A rocking axle beam carries two steered wheels. It has two of these side members, inner faces 249 mm apart. Datum: the rocking pin's axis; mm out, then mm up.

A boss of 120.65 diameter sits on the axis. Each wheel's carrier block is centred 590 out, underside 222 up. At 246 up it has M16 threads at 0 and ±50 from its centre and 16 mm dowels at ±100. A motor shelf is centred 350 out, 138 up: M12 at ±20, 10 mm dowels at ±52.

The slewing gear, radius 196 about the wheel's centre, turns from 176 to 216 up. Chassis stops, 120 to 180 out and 149 up, must end the rocking at 2 degrees. Girders above them fill 99 to 201 out. Room: 736 out, 365 up, 200 down.

Load: 70 kN a wheel, shared by both members. 24 a year.

The member must pass under the girders in the middle and over the gear at the ends, so it is a plate on edge, cut to that path. I take 25.4 mm S355, plasma-cut. The boss hole is cut undersize and bored to 120.85 mm, because plasma can't hold the 0.1 mm gap round the boss.

The middle dips to 143 mm up. At 2 degrees its top edge meets the stops. The arms then rise to 336 mm. Their undersides lie at 222 mm, on the level of the carrier blocks, and are relieved by 6 mm at the root, where the gear passes. The root's upright edge, 432 mm out, clears the gear by about 7 mm.

That root is the weakest section: 108 mm high, 148 mm from the wheel's centre, in the corner's radius. 35 kN x 148 mm = 5.2 kN m on 49,800 mm³ gives 104 MPa. At the pin the plate is 283 mm deep and sees 66 MPa beside the boss hole.

Dowel holes are reamed and screw holes drilled from one jig after welding, because they set the gear centres.

The model, in CadQuery:

```python
"""Rocker plate. Its origin is on the pin; the middle dips under the girders, and each arm's root is relieved where the slewing gear passes."""

import math
import cadquery as cq

T5 = 4.76
T13 = 12.7
T25 = 25.4
CLEAR = {3: 3.4, 5: 5.5, 6: 6.6, 8: 9, 10: 11, 12: 13.5, 16: 17.5, 20: 22, 24: 26}
WELD_GAP = 0.1
SIDES = (-1, 1)
TOP = 680
BED = TOP - T5
GIRDER_H = 203.2
GIRDER_Y = 150
GIRDER_LOW = BED - GIRDER_H
SPIGOT_H = 4
STEER_Y = 590
ROCK = 2
FORK_LOW = 465
CROWN_T = T25 - SPIGOT_H
FORK_TOP = FORK_LOW + CROWN_T
MODULE = 4
RING_TEETH = 96
PINION_TEETH = 24
GEAR_W = 40
MESH = MODULE * (RING_TEETH + PINION_TEETH) / 2
SLEW_STEP = 6
ARM_LOW = FORK_TOP + GEAR_W + SLEW_STEP
ROCKER_TIP = STEER_Y + 125
ROCKER_TOP = 646
ROCKER_LOW = 170
ARM_ROOT = STEER_Y - 158
ARM_RELIEF = 6
PIN_Z = 310
BOSS_D = 120.65
ROCK_PAD_W = 60
ROCKER_DIP = PIN_Z + (GIRDER_LOW - T13 - PIN_Z) * math.cos(math.radians(ROCK)) - (GIRDER_Y + ROCK_PAD_W / 2) * math.sin(math.radians(ROCK))
MOTOR_SHELF_Z = 436
MOTOR_SHELF_T = 24
SEAT_SCREW, SEAT_DOWEL = ((16, 55), (-50, 0, 50), 24), ((16, 50), (-100, 100), 24)
SHELF_SCREW, SHELF_DOWEL = ((12, 45), (-20, 20), MOTOR_SHELF_T / 2), ((10, 45), (-52, 52), MOTOR_SHELF_T / 2)


def outline(points, thickness):
    """A flat plate through corners (x, y) or (x, y, radius)."""
    plate = cq.Workplane("XY").polyline([p[:2] for p in points]).close().extrude(thickness)
    for x, y, radius in (p for p in points if len(p) > 2):
        corner = cq.selectors.NearestToPointSelector((x, y, thickness / 2))
        plate = plate.edges("|Z").edges(corner).fillet(radius)
    return plate


def symmetric(half):
    """The corners of an outline from those on one side of the y axis."""
    return half + [(-p[0], *p[1:]) for p in reversed(half)]


def in_rocker(fixing, axis_y, face_z):
    """Where one kind of fixing passes through a rocker plate."""
    _, places, height = fixing
    return [(s * axis_y + x, face_z + height - PIN_Z) for s in SIDES for x in places]


SEAT_SCREWS, SEAT_DOWELS = (in_rocker(fixing, STEER_Y, ARM_LOW) for fixing in (SEAT_SCREW, SEAT_DOWEL))
SHELF_SCREWS, SHELF_DOWELS = (in_rocker(fixing, STEER_Y - MESH, MOTOR_SHELF_Z) for fixing in (SHELF_SCREW, SHELF_DOWEL))

half = [(150, ROCKER_LOW, 100), (STEER_Y - 230, 300, 100), (ARM_ROOT, FORK_LOW - 15), (ARM_ROOT, ARM_LOW + ARM_RELIEF, 15), (ARM_ROOT + 22, ARM_LOW + ARM_RELIEF, 30),
        (ARM_ROOT + 42, ARM_LOW), (ROCKER_TIP, ARM_LOW), (ROCKER_TIP, ROCKER_TOP - 35, 20), (STEER_Y - 40, ROCKER_TOP), (285, ROCKER_TOP, 30), (225, ROCKER_DIP, 30)]

result = (
    outline(symmetric([(p[0], p[1] - PIN_Z, *p[2:]) for p in half]), T25)
    .faces(">Z").workplane(origin=(0, 0, 0))
    .hole(BOSS_D + 2 * WELD_GAP)
    .faces(">Z").workplane(origin=(0, 0, 0))
    .pushPoints(SEAT_SCREWS).hole(CLEAR[SEAT_SCREW[0][0]])
    .faces(">Z").workplane(origin=(0, 0, 0))
    .pushPoints(SHELF_SCREWS).hole(CLEAR[SHELF_SCREW[0][0]])
    .faces(">Z").workplane(origin=(0, 0, 0))
    .pushPoints(SEAT_DOWELS).hole(SEAT_DOWEL[0][0])  # H7
    .faces(">Z").workplane(origin=(0, 0, 0))
    .pushPoints(SHELF_DOWELS).hole(SHELF_DOWEL[0][0])
)
```
